- Joins a soldering shoe to the table of a small air slide. The shoe must rock by about 1.5° either way, so that its two tips press equally.
- Datum: a dowel hole in the table's flat front, (0, 0), with z up. A second, oblong one is at z = -20. Both take 4 mm pins, 4 mm deep. M4 threads are at x = ±9, z = 0 and -20.
- The shoe lies behind the same front plane, below the table. It is 90 mm long and 16 deep, and turns on a 6 mm shoulder screw with an M5 thread at (0, -80).
- The shoe has 5 mm holes at x = ±19, z = -80, for limiting its swing.
- Box rims pass at z = -92.
- Force: up to 85 N, upward, 8 mm behind the front plane.
- Yearly quantity: 1,000.

Table and shoe share one front plane, so a flat plate across both is enough. It is 8 mm 6061, cut by laser, with the locating and threaded holes drilled afterwards.

The shoulder screw threads into the plate at z = -80. Two 4 mm pins, pressed in 19 mm to either side, stand in the shoe's 5 mm holes. The 0.5 mm of play at 19 mm gives 0.5 / 19 = 0.026 rad, or 1.5° each way. Two more pins locate the plate on the table, whose oblong hole takes up any error in their spacing. The pins are 12 mm long in stock sizes, so 8 mm of plate and 4 mm standing out use them fully.

The plate is 34 mm wide at the table and 56 at the shoe, with a 20 mm waist between. The force acts 12 mm from the plate's middle, so the waist sees 1,020 / (20 x 8² / 6) = 5 MPa in bending. The lower edge stops at z = -88, 4 mm above the rims.

CAD program (build123d, mm):

```python
"""Shoe holder, drawn lying flat: the brief's z is y here, and its datum is at (32, 0). The face at z = 0 lies on the table."""

from build123d import *

CLEAR = {3: 3.4, 4: 4.5, 5: 5.5, 6: 6.6, 8: 9, 10: 10.5}


def grid(xs, ys):
    return [(x, y) for x in xs for y in ys]


def both(v):
    return -v, v


PIN = 4
SLIDE_X = 32
HOLDER_T, HOLDER_HALF = 8, [(17, 8), (17, -30), (10, -42), (10, -58), (28, -70), (28, -88)]  # half its outline: (x, z)
TABLE_SCREWS, TABLE_PINS = grid([SLIDE_X + s for s in both(9)], (0, -20)), grid([SLIDE_X], (0, -20))
ROCKER_AT = (SLIDE_X, -80)
ROCKER_THREAD = 5
ROCKER_ARM = 19
ROCKER_PINS = grid([SLIDE_X + s for s in both(ROCKER_ARM)], [ROCKER_AT[1]])


def shape(points, plane=Plane.XY, r=0):
    """A polygon, with its corners rounded."""
    with BuildSketch(plane) as s:
        with BuildLine():
            Polyline(points, close=True)
        make_face()
        if r:
            fillet(s.vertices(), r)
    return s.sketch


def discs(d, places, plane=Plane.XY):
    with BuildSketch(plane) as s, Locations(*places):
        Circle(d / 2)
    return s.sketch


def rise(sketch, amount, taper=0, mode=Mode.ADD):
    extrude(sketch, amount, dir=(0, 0, 1), mode=mode) if not taper else add(drafted(sketch, amount, taper), mode=mode)


def drafted(sketch, amount, taper):
    """A sketch drawn up (or down) along z, narrowing by the draft angle."""
    faces = [f if f.normal_at().Z * amount > 0 else -f for f in sketch.faces()]
    return [Solid.extrude_taper(f, (0, 0, amount), taper) for f in faces]


def rod(d, z0, z1, places=((0, 0),), plane=Plane.XY, mode=Mode.ADD):
    extrude(discs(d, places, plane.offset(z0)), z1 - z0, dir=plane.z_dir, mode=mode)


def bore(d, z0, z1, places=((0, 0),), plane=Plane.XY):
    rod(d, z0, z1, places, plane, Mode.SUBTRACT)


outline = [(SLIDE_X + x, z) for x, z in HOLDER_HALF] + [(SLIDE_X - x, z) for x, z in HOLDER_HALF[::-1]]
with BuildPart() as p:
    rise(shape(outline, r=3), HOLDER_T)
    for d, places in ((CLEAR[4], TABLE_SCREWS), (PIN, TABLE_PINS + ROCKER_PINS), (ROCKER_THREAD, [ROCKER_AT])):
        bore(d, 0, HOLDER_T, places)

result = p.part
```
